- Carries the upper eye of a gas spring beside a crane's boom and lets it swing as the boom rises.
- Datum: the boom's centre plane. The boom's steel cheek has its outer face at 60 mm, with an M10 thread there.
- The eye has a 14 mm bore, is 12 mm wide, and is centred at 85 mm.
- An M10 bolt comes from outside, with a washer 20 mm across.
- The spring pushes with 1.5 kN drawn out and about 2.5 kN pushed in, with the boom low, square to the bolt.
- The eye must stay free when the bolt is tight.
- Rain and dust. Two per crane, 300 a year.

The eye stands off the cheek, so I need both a spacer and a journal. One turned piece does both, in quenched and tempered C45, zinc-plated.

The thick end is 22 mm across and 18.8 mm long, from the cheek to just short of the eye. The journal is 13.9 mm across, 0.1 under the eye's bore, and 12.4 mm long. That is 0.4 more than the eye, so the washer clamps the sleeve and the eye still turns. The bore is 10.2 mm, close on the bolt.

The spring's 2.5 kN acts 25 mm from the cheek and tries to tip the sleeve with 62.5 N m. With only 15 kN in the bolt, the 22 mm foot would open at about 50 N m. So the bolt must be of class 8.8 and tightened to about 24 kN: the foot then stays shut up to about 80 N m, and the bolt isn't bent to and fro. That presses the journal's 70 mm² with 343 MPa, which C45 bears only when quenched and tempered (430 MPa). A foot as slim as the journal would stay shut only up to 64 N m, with almost nothing in hand.

The part in CadQuery (millimetres):

```python
"""Long sleeve. z = 0 is its shoulder, 78.8 from the boom's centre plane; z points to the cheek."""

import cadquery as cq

SPRING_Y = 85
SPRING_EYE = (14, 12)
BASE = (100, 140)
COLLAR_T = 10

SLEEVE_L = SPRING_EYE[1] + 0.4
LONG_SLEEVE = SPRING_Y - SLEEVE_L / 2 - (BASE[0] / 2 + COLLAR_T)
bore = 10.2
d = SPRING_EYE[0] - 0.1
length = SLEEVE_L
flange = 22
t = LONG_SLEEVE
chamfer = 0.4

bush = (
    cq.Workplane("XZ")
    .polyline([
        (bore / 2, t - chamfer),
        (bore / 2 + chamfer, t),
        (flange / 2, t),
        (flange / 2, 0),
        (d / 2, 0),
        (d / 2, -length + chamfer),
        (d / 2 - chamfer, -length),
        (bore / 2, -length),
    ])
    .close()
    .revolve(360, (0, 0, 0), (0, 1, 0))
)

result = bush
```
